- Job: drives the lower pressing roller of a seam sealing machine from a chain.
- Datum: shaft axis, with x = 0 at the roller's middle.
- Shaft 12 mm, with a 4 × 4 key to DIN 6885 that ends at x = 23.
- The roller's hub face, 22 mm across, is at x = 15.5; a shaft collar, 14.6 mm across, has its face at x = 23.5. An end screw clamps everything between them.
- Chain 04C, pitch 6.35, plates 6 mm high, centred on x = 20. It comes from a 15-tooth sprocket; the ratio is 1:1.
- The recess around it is 38.6 mm in diameter.
- Torque 3.5 N m, 6 N m at peak, at up to 122 rpm.
- For a change of roller the shaft is drawn out by hand, and this part stays behind in the chain.
- Lint, and grease once a month. 300 a year.

The 1:1 ratio gives 15 teeth, 33 mm over the tips and 2.8 mm wide. The part is 8 mm long, from 4.5 mm on the roller's side of the chain line to 3.5 mm on the other, so the end screw clamps it between hub and collar. It needs no set screw, which would also stop the shaft from being drawn out.

The hub is 22 mm across. The chain plates lie as chords and reach in to a radius of 11.9 mm midway between the pins, so they clear it by 0.9 mm, and 3.2 mm of steel remains over the keyway. At 6 N m the key carries 1000 N on some 8 mm² of hub, about 120 MPa, which C45 bears.

It is turned and reamed from bar, then the teeth are milled and the keyway broached. The teeth are hardened against wear from linty chain, and the part is blackened.

CAD program (FreeCAD, mm):

```python
"""Roller sprocket. The shaft runs along z, which points along the brief's x; z = 0 is the chain line, at x = 20."""

import math
import FreeCAD as App
import Part
from FreeCAD import Vector

Z = Vector(0, 0, 1)

KEYWAYS = {12: (4, 7.8), 14: (5, 9.3)}  # DIN 6885 hubs: width, from the axis to the floor
KEYWAY_R = 0.5
CHAIN_PITCH, TEETH = 6.35, 15
PITCH_R = CHAIN_PITCH / 2 / math.sin(math.pi / TEETH)
NECK_CHAIN_X = 20
SPROCKET_D, TOOTH_W, TOOTH_SEAT, TOOTH_FLANK, SEAT_ANGLE = 33, 2.8, 1.75, 8, 120  # ISO 606
HUB_FILLET = 0.6
ROLLER_W = 30
SHAFT_D = 12
CHEEK_SEAT = 25
LOWER_COLLAR_X = CHEEK_SEAT - 1.5


def keyway(bore, length):
    wide, floor = KEYWAYS[bore]
    slot = Part.makeBox(floor + wide / 2, wide, length, Vector(-wide / 2, -wide / 2, -length / 2))
    corners = [e for e in slot.Edges if abs(e.CenterOfMass.z) < 1e-4 and e.CenterOfMass.x > 0]
    return slot.makeFillet(KEYWAY_R, corners)


def tooth_gap():
    """The roller's seat and two flanks, about +x."""
    half = math.radians(SEAT_ANGLE / 2)
    centre = Vector(PITCH_R, 0, 0)
    outward = Vector(-math.cos(half), math.sin(half), 0)
    along = Vector(math.sin(half), math.cos(half), 0)
    foot = centre + outward * TOOTH_SEAT

    def on_flank(angle):
        return foot + (outward * (1 - math.cos(angle)) + along * math.sin(angle)) * TOOTH_FLANK

    def across(p):
        return Vector(p.x, -p.y, p.z)

    middle, tip = on_flank(math.pi / 12), on_flank(math.pi / 6)
    edges = [
        Part.Arc(across(foot), centre - Vector(TOOTH_SEAT, 0, 0), foot).toShape(),
        Part.Arc(foot, middle, tip).toShape(),
        Part.LineSegment(tip, across(tip)).toShape(),
        Part.Arc(across(tip), across(middle), across(foot)).toShape(),
    ]
    return Part.Face(Part.Wire(edges))


def tooth_ring():
    """Fifteen teeth for 04C chain, with a gap on +x."""
    low = Vector(0, 0, -TOOTH_W / 2)
    disc = Part.makeCylinder(SPROCKET_D / 2, TOOTH_W, low)
    gap = tooth_gap().translated(low).extrude(Z * TOOTH_W)
    return disc.cut([gap.rotated(Vector(0, 0, 0), Z, k * 360 / TEETH) for k in range(TEETH)])


left, right = ROLLER_W / 2 + 0.5 - NECK_CHAIN_X, LOWER_COLLAR_X - NECK_CHAIN_X
hub_r = 11
hub = Part.makeCylinder(hub_r, right - left, Vector(0, 0, left))
piece = tooth_ring().fuse(hub).removeSplitter()

# blend the hub into both sides of the tooth ring
roots = [
    e for e in piece.Edges
    if isinstance(e.Curve, Part.Circle)
    and abs(e.Curve.Radius - hub_r) < 1e-4
    and abs(abs(e.CenterOfMass.z) - TOOTH_W / 2) < 1e-4
]
piece = piece.makeFillet(HUB_FILLET, roots)

piece = piece.cut(Part.makeCylinder(SHAFT_D / 2, right - left, Vector(0, 0, left)))
piece = piece.cut(keyway(SHAFT_D, 12))  # keyed hub 12

result = piece.removeSplitter()
Part.show(result)
```
